Inside a right-angle 25 kV plug, the crimped cable lug needs a smooth screen at its own voltage, so that no air near it is stressed. Take the crossing of plug and cable axes as datum. The lug is 19 mm across, from 14 mm below to 9.5 above, with a flat 5 mm in front of the cable axis. It must not turn. Below it come a 15.9 mm barrel, down to 79 mm, and cable insulation of 22.5 to 27 mm. A 12.7 mm contact enters from the front; its 9.5 mm stud ends 13 mm behind.

The bushing's nose, 36.5 mm across and widening by 13 mm over 92, ends 14 mm in front. This part also latches in the nose's groove, 4 mm from that end. Earthed parts lie 28 mm behind and, beside the leg, 24.5 mm from the cable axis; round the plug's axis they narrow from 69 mm across at 47 in front to 56.5 at 28 behind. Leave 8 mm for insulation. We make 30,000 plugs a year.

Semiconducting EPDM takes the lug's voltage by touch and stretches enough to latch and to grip. It is compression-moulded on two mandrels, so its live outside carries no gate mark.

The leg is 31 mm across, 9 mm from the nearest earthed part, and its 21 mm bore runs down to 94 mm, past the barrel and onto the cable's insulation. The back ends at 18 mm, 10 mm from earth. Its outer ends are rounded, since a sharp live edge would concentrate the field.

The pocket is 17 mm across, 1 mm a side under the lug, and one flat fixes the lug's angle. In front, the socket is 1.5 mm smaller than the bushing. A ring 1.5 mm high stands 18 mm in front of the cable axis and snaps into the groove. It is low enough to strip off the mandrel.

The model, in FreeCAD:

```python
"""Insert. Semiconducting screen at line voltage round lug and probe root"""

import math
import FreeCAD as App
import Part
from FreeCAD import Vector

MOUTH = -144
HEIGHT = 190
SCREEN_EDGE = -165
LUG_GRIP = 1
BUSHING_D, BUSHING_TIP_D, BUSHING_L, BUSHING_COLLAR_D = 49.5, 36.5, 92, 67.5
SQUEEZE, SHOULDER, CUFF_SEAL, RING_AT, RING_R = 1.5, -106, 13, 88, 1.5
SOCKET_D, SOCKET_END_D, CUFF_BORE, SOCKET_END = BUSHING_D - SQUEEZE, BUSHING_TIP_D - SQUEEZE, BUSHING_COLLAR_D - SQUEEZE, SHOULDER + BUSHING_L
INSERT_FRONT, INSERT_D, INSERT_DOME_D, INSERT_LEG_D, INSERT_END, CABLE_BORE = -36, 44, 34, 31, -94, 21
CUFF_MOUTH_D = 72
CABLE_MOUTH_D = 29.5
CABLE_LEAD = 10
LUG_D = 15.875
LUG_HEAD_D = 19.05
LUG_TIP = 9.5
LUG_NECK = -14
LUG_FACE, FLAT_END = -5, -9.5
PROBE_D = 12.7
THREAD_D = 9.525
STUD_L = 18
ALONG_Z = App.Placement()
ALONG_X = App.Placement(Vector(0, 0, 0), App.Rotation(Vector(0, 1, 0), 90))


def spun(place, *corners):
    """A solid of revolution about the z of place. A corner is (along, diameter), with its radius if it is rounded."""
    points = [Vector(d / 2, 0, along) for along, d, *_ in corners]
    count = len(points)
    bends = []
    for i, (along, d, *radius) in enumerate(corners):
        p = points[i]
        if radius:
            r = radius[0]
            back = (points[i - 1] - p).normalize()
            ahead = (points[(i + 1) % count] - p).normalize()
            half = back.getAngle(ahead) / 2
            reach = r / math.tan(half)
            middle = p + (back + ahead).normalize() * (r / math.sin(half) - r)
            bends.append((p + back * reach, middle, p + ahead * reach))
        else:
            bends.append((p, None, p))
    edges = []
    for i, (start, middle, end) in enumerate(bends):
        if middle is not None:
            edges.append(Part.Arc(start, middle, end).toShape())
        edges.append(Part.LineSegment(end, bends[(i + 1) % count][0]).toShape())
    body = Part.Face(Part.Wire(edges)).revolve(Vector(0, 0, 0), Vector(0, 0, 1), 360)
    if body.Volume < 0:
        body.reverse()
    body.Placement = place
    return body


def blended(head, leg, radius):
    """Head and leg as one, with a fillet where they meet."""
    body = head.fuse(leg).removeSplitter()
    leg_side = [f for f in body.Faces if isinstance(f.Surface, Part.Cylinder)][0]
    seam = [e for e in leg_side.Edges if e.BoundBox.ZMin > INSERT_END / 2]
    return body.makeFillet(radius, seam)


def cable_room():
    """Cable bore, and the pocket that grips the lug and lines up its face. The cutter runs on to the plug's cable mouth, below this part"""
    pocket = LUG_HEAD_D - 2 * LUG_GRIP
    room = spun(ALONG_Z, (-HEIGHT, 0), (-HEIGHT, CABLE_MOUTH_D), (CABLE_LEAD - HEIGHT, CABLE_BORE + 1.5, 10), (SCREEN_EDGE, CABLE_BORE), (LUG_NECK - 8, CABLE_BORE),
                (LUG_NECK - 1, pocket), (LUG_TIP + 1.5, pocket, 2), (LUG_TIP + 1.5, 0))
    corners = [(LUG_FACE, LUG_D), (-LUG_HEAD_D / 2, LUG_D), (-LUG_HEAD_D / 2, FLAT_END), (LUG_FACE, FLAT_END + 2)]
    outline = Part.makePolygon([Vector(x, -LUG_D, z) for x, z in corners + corners[:1]])
    flat = Part.Face(outline).extrude(Vector(0, 2 * LUG_D, 0))
    return room.cut(flat)


def socket_room():
    """Bushing cone with its locking ring, and the way for the probe. The cutter runs on to the plug's mouth, in front of this part"""
    passage, behind = PROBE_D + 0.5, LUG_FACE + STUD_L + 1
    ring_d = SOCKET_END_D + (SOCKET_D - SOCKET_END_D) * (1 - RING_AT / BUSHING_L)
    room = spun(ALONG_X, (MOUTH, 0), (MOUTH, CUFF_MOUTH_D), (SHOULDER - CUFF_SEAL, CUFF_BORE), (SHOULDER, CUFF_BORE, 2), (SHOULDER, SOCKET_D, 2.5),
                (SOCKET_END, SOCKET_END_D, 1), (SOCKET_END, passage, 1), (LUG_FACE, passage), (LUG_FACE, THREAD_D), (behind, THREAD_D, 1), (behind, 0))
    ring = Part.makeTorus(ring_d / 2, RING_R)
    ring.Placement = App.Placement(Vector(SHOULDER + RING_AT, 0, 0), ALONG_X.Rotation)
    return room.cut(ring)


def insert_outside():
    dome = INSERT_DOME_D / 2
    head = spun(ALONG_X, (INSERT_FRONT, 0), (INSERT_FRONT, INSERT_D, 2.5), (SOCKET_END, INSERT_D - 2, 15), (-4, INSERT_DOME_D + 3, 15), (dome + 1, INSERT_DOME_D - 1, 12), (dome + 1, 0))
    leg = spun(ALONG_Z, (INSERT_END, 0), (INSERT_END, INSERT_LEG_D, 4), (0, INSERT_LEG_D), (0, 0))
    return blended(head, leg, 3)


result = insert_outside().cut(socket_room()).cut(cable_room())
Part.show(result)
```
